Six hinged doors guard a machine's hood. Each has a pane in a frame of two uprights and two of these cross-bars.

- A door is 366 mm wide. Its uprights are 30 x 30 mm slotted profile with 8 mm slots, and the bars fit between them, flush on both faces.
- M8 x 20 button-head screws sit with their heads in the upright's slot, behind a 2.2 mm lip, and point into the middle of the bar's ends. A key reaches them through the upright.
- The 4 mm pane enters the bar by 7 mm and must be replaceable. Clips in the uprights' slots wedge it against one side, so the bar need not grip it.
- On the upper bar a magnetic catch pulls with 40 N on a keeper, which one M5 screw must hold at any place along the bar.
- Upper and lower bars should be the same. Splashes of glue get wiped off.

That makes 2,400 a year.

The uprights are slotted profile, and the same 30 x 30 section answers every point for the bars too, except that glue can't be wiped out of its slots, so strips close those that it reaches. Its 8.2 mm slot is 9 mm deep, so it takes the pane's 7 mm with room to spare, and the slot on the face toward the hood's inside holds the keeper's nut at any place. A plain tube would need a groove and drilled holes instead.

The length is 366 - 2 x 30 = 306 mm. The saw cut has to be square, because the bar's ends pull the door square.

At 2,400 a year the work on each bar should be short. The profile's centre bore is 6.8 mm, the tapping size for M8, so each end only gets a thread 20 mm deep. The screw loses 2.2 mm to the lip and finds 17.8 mm of thread. 40 N is nothing for this section. There is no top or bottom, so one bar fits both places. It is anodised, so its faces wipe clean, but its slots do not: a cloth can't reach glue in the open slot toward the hood's inside, 9 mm deep, or in the 8.2 - 4 = 4.2 mm beside the pane. So each bar gets two strips, pushed in once the pane and the keeper are on. A cover strip for slot 8 closes the inner slot. It has to lie flush, because the hood's cable duct and vacuum ejector stand right against bars of the shut doors. On the upper bar it stops at the keeper, whose plate covers the slot there. A rubber glazing strip fills the 4.2 mm gap, and pulls out when the pane is replaced. The other two slots look out of the hood and at its frame, away from the splashes. That makes two strips to cut and push in for each bar; the profile itself stays as it is.

CAD program (CadQuery, mm):

```python
"""Guard rail."""

import cadquery as cq

PROFILE, SLOT, LIP, SLOT_INSIDE, SLOT_DEEP, PROFILE_BORE, PROFILE_R = 30, 8.2, 2.2, 16.5, 9, 6.8, 2
CORNER_BORE = 4.2
CORNER_AT = 11.6
END_THREAD = 20
GUARD_W = 366


def profile(length):
    """Slotted profile 30 x 30."""
    half, floor = PROFILE / 2, PROFILE / 2 - SLOT_DEEP
    side = [
        (SLOT / 2, half),
        (SLOT / 2, half - LIP),
        (SLOT_INSIDE / 2, half - LIP),
        (SLOT_INSIDE / 2, floor + 4),
        (SLOT_INSIDE / 2 - 4, floor),
    ]
    slot = (
        cq.Workplane("YZ")
        .polyline(side + [(-a, b) for a, b in side[::-1]])
        .close()
        .extrude(length / 2, both=True)
    )
    body = cq.Workplane("XY").box(length, PROFILE, PROFILE).edges("|X").fillet(PROFILE_R)
    for turn in (0, 90, 180, 270):
        body = body.cut(slot.rotate((0, 0, 0), (1, 0, 0), turn))
    return (
        body
        .faces(">X").workplane(origin=(0, 0, 0))
        .hole(PROFILE_BORE)
        .faces(">X").workplane(origin=(0, 0, 0))
        .rarray(2 * CORNER_AT, 2 * CORNER_AT, 2, 2)
        .hole(CORNER_BORE)
    )


def tapped_rail(length):
    """Profile along x, with M8 threads in its bores at both ends."""
    return (
        profile(length)
        .faces(">X").workplane(origin=(0, 0, 0))
        .hole(8, END_THREAD)
        .faces("<X").workplane(origin=(0, 0, 0))
        .hole(8, END_THREAD)
    )


result = tapped_rail(GUARD_W - 2 * PROFILE)  # strips close the inner slot and the gap beside the pane
```
